A robot's forearm tube ends against the housing of its first wrist joint, and a part hidden inside both must hold them together. Datum: the plane where they meet; z points into the housing.

- Tube side: bore Ø73, 23 mm deep. Six countersunk M4 screws come in radially at z = −11, at 30° and every 60°. A Ø3 dowel hole is at 180° in the same plane.
- Housing side: socket Ø64, 9 mm deep. Eight countersunk M3 screws come in radially at z = 4.5, at 22.5° and every 45°. At 180° the mouth has a slot, 3.04 mm wide and 5 mm deep, for a dowel that stands out 1.5 mm.

A Ø4 cable passes through the middle. The wrist's brake can load the joint with 35 N m. We need 120 a year, and the wrist must always go on at the same angle.

Both neighbours are round sockets, so the part is a stepped ring turned from 6061 tube, with its two spigots on one axis. The tube side is Ø72.96 and 22 mm long. The housing side is Ø63.96 and 8.5 mm long, half a millimetre short of the socket's floor, so the faces seat at the joint plane.

The screws come from outside, so the ring carries the threads. Bores of Ø59 and Ø50 leave about 7 mm of wall behind each spigot: 7 mm of thread for M4 and M3 alike. A twist of 35 N m puts only 35 / 0.0365 / 6 = 160 N on each M4.

Two dowel holes at 180° fix the angle. The one for the tube is reamed Ø2.98, so that it grips its dowel. The blind Ø3 one holds the dowel that enters the housing's slot.

The model, in CadQuery:

```python
"""Forearm coupler."""

import cadquery as cq

SLIP = 0.04  # off the shaft, for spigots and bonded seats
DOWEL_TIGHT = 0.02  # off the reamed hole of an m6 dowel that only its grip keeps in
LEAD = 0.5  # lead-in chamfers
SEAM = 0.5  # gap between a spigot's end and the socket's floor
FORE_SEAT = 73
FORE_LAP = 22
FORE_BORE = 59  # of the spigot in the forearm tube

socket, socket_depth = 64, 9
radial, radial_turns, radial_at = 3, [45 * k + 22.5 for k in range(8)], 4.5
DOWEL_D = 3
KEY_L, KEY_OUT, KEY_AT = 6, 1.5, 3  # the dowel that clocks a spigot in its socket: length, how far it stands out, and how far from the shoulder


def spokes(r, z, d, depth, turns):
    """Radial cutters that go inward from radius r, one at each turn."""
    cutter = cq.Workplane("YZ", origin=(r, 0, z)).circle(d / 2).extrude(-depth)
    cutters = cq.Workplane("XY")
    for turn in turns:
        cutters = cutters.add(cutter.rotate((0, 0, 0), (0, 0, 1), turn))
    return cutters.combine()


def coupler_outline():
    """Half the section, from its (radius, height) corners."""
    spigot, seat, bore = (socket - SLIP) / 2, (FORE_SEAT - SLIP) / 2, socket / 2 - 7
    top = socket_depth - SEAM
    return [(FORE_BORE / 2, -FORE_LAP), (seat, -FORE_LAP), (seat, 0), (spigot, 0), (spigot, top), (bore, top), (bore, -4), (FORE_BORE / 2, -4)]


coupler = (
    cq.Workplane("XZ")
    .polyline(coupler_outline())
    .close()
    .revolve(360, (0, 0, 0), (0, 1, 0))
    .faces("<Z or >Z")
    .edges()
    .chamfer(LEAD)
)

# Six screws and one dowel hold the spigot in the forearm tube.
wall = (FORE_SEAT - FORE_BORE) / 2 + 1
coupler = coupler.cut(spokes(FORE_SEAT / 2, -FORE_LAP / 2, 4, wall, range(30, 390, 60)))
coupler = coupler.cut(spokes(FORE_SEAT / 2, -FORE_LAP / 2, DOWEL_D - DOWEL_TIGHT, wall, [180]))

# The radial screws of the socket.
coupler = coupler.cut(spokes(socket / 2, radial_at, radial, 8, radial_turns))

# For the dowel in the spigot: reamed, with the drilled pilot 1 mm deeper.
coupler = coupler.cut(spokes(socket / 2, KEY_AT, DOWEL_D, KEY_L - KEY_OUT, [180]))
coupler = coupler.cut(spokes(socket / 2, KEY_AT, DOWEL_D - 0.2, KEY_L - KEY_OUT + 1, [180]))

result = coupler
```
